This piece carries the push from a breaker's hand toggle to the latch that closes the contacts.

Both neighbours are plastic and share one outer face, F. Each has a 1.4 mm eye square to F, and the eyes are 11.65 mm apart. The latch's eye goes right through its 3 mm thickness. The toggle's eye is 4 mm deep. Other pieces move behind the latch, so nothing may stand out there.

The toggle's crank turns 90 degrees, and the piece swivels in both eyes. It pushes with up to 25 N, set by the springs it works against.

Two ribs of the housing pass 2.4 mm outside F. They are there to keep the piece from working its way out, so use them. Air reaches 40 °C, and nobody can oil it later. We need 600,000 a year.

A wire staple does the whole job: two legs in the eyes and a span outside F. It is bent from 1.2 mm stainless 304 wire, which leaves 0.1 mm all round in the eyes and has no plating to wear off.

The legs reach 3 mm inside F, flush with the latch's far face. The bends have a 0.9 mm inside radius and end 0.1 mm outside F, so only straight wire turns in the eyes. The span's outer side lies 2.2 mm from F. The ribs, 0.2 mm further out, shut the link in without clips or riveted ends.

The offset costs strength. The push acts at mid-eye, 3.1 mm from the span's axis: 25 x 3.1 = 78 N mm. On a section modulus of 0.17 mm³ that is about 460 MPa. Annealed 304 would bend, so the wire must be hard drawn.

CAD program (OpenSCAD, mm):

```openscad
// Link. Face F is the plane z = -4, and outside it is towards -z.
// The latch's eye is on the z axis, the toggle's at x = LINK_L.

$fn = 96;
eps = 0.01;

// A corner turned about zero and then moved to origin.
function turned(point, angle, origin = [0, 0]) =
    let (c = cos(angle), s = sin(angle))
    origin + [point[0] * c - point[1] * s, point[0] * s + point[1] * c];

TOGGLE_AT = [4, 61];
MAIN_AT = [-11, 51];
LEVER_Z = [-4, -1];
LINK_Z = -5.6;
CRANK_R = 5.1;
CRANK_OFF = 262;
LINK_D = 1.2;
WIRE_BEND_R = 1.5;
LATCH_PIN_R = 10.2;
LATCH_PIN_ANGLE = 85.5;
LATCH_PIN = turned([LATCH_PIN_R, 0], LATCH_PIN_ANGLE);
LATCH_EYE = turned([3, 0], -10);
LATCH_ANGLE = -49;
LATCH_RESET = 20;
LATCH_AT = turned(LATCH_PIN, 0, MAIN_AT);
CRANK_AT = turned([CRANK_R, 0], CRANK_OFF, TOGGLE_AT);
EYE_AT = turned(LATCH_EYE, LATCH_ANGLE + LATCH_RESET, LATCH_AT);
LINK_L = norm(CRANK_AT - EYE_AT);

// An upright leg on the z axis, with its bend towards -x.
module leg(top, bottom, d, r) {
    translate([0, 0, bottom + r - eps])
        cylinder(d = d, h = top - bottom - r + eps);
    translate([-r, 0, bottom + r])
        rotate([-90, 0, 0])
            rotate_extrude(angle = 90)
                translate([r, 0])
                    circle(d = d);
}

module bent_wire(length, top, bottom, d, r) {
    rotate([0, 0, 180])
        leg(top, bottom, d, r);
    translate([r - eps, 0, bottom])
        rotate([0, 90, 0])
            cylinder(d = d, h = length - 2 * r + 2 * eps);
    translate([length, 0, 0])
        leg(top, bottom, d, r);
}

bent_wire(LINK_L, LEVER_Z[1], LINK_Z, LINK_D, WIRE_BEND_R);
```
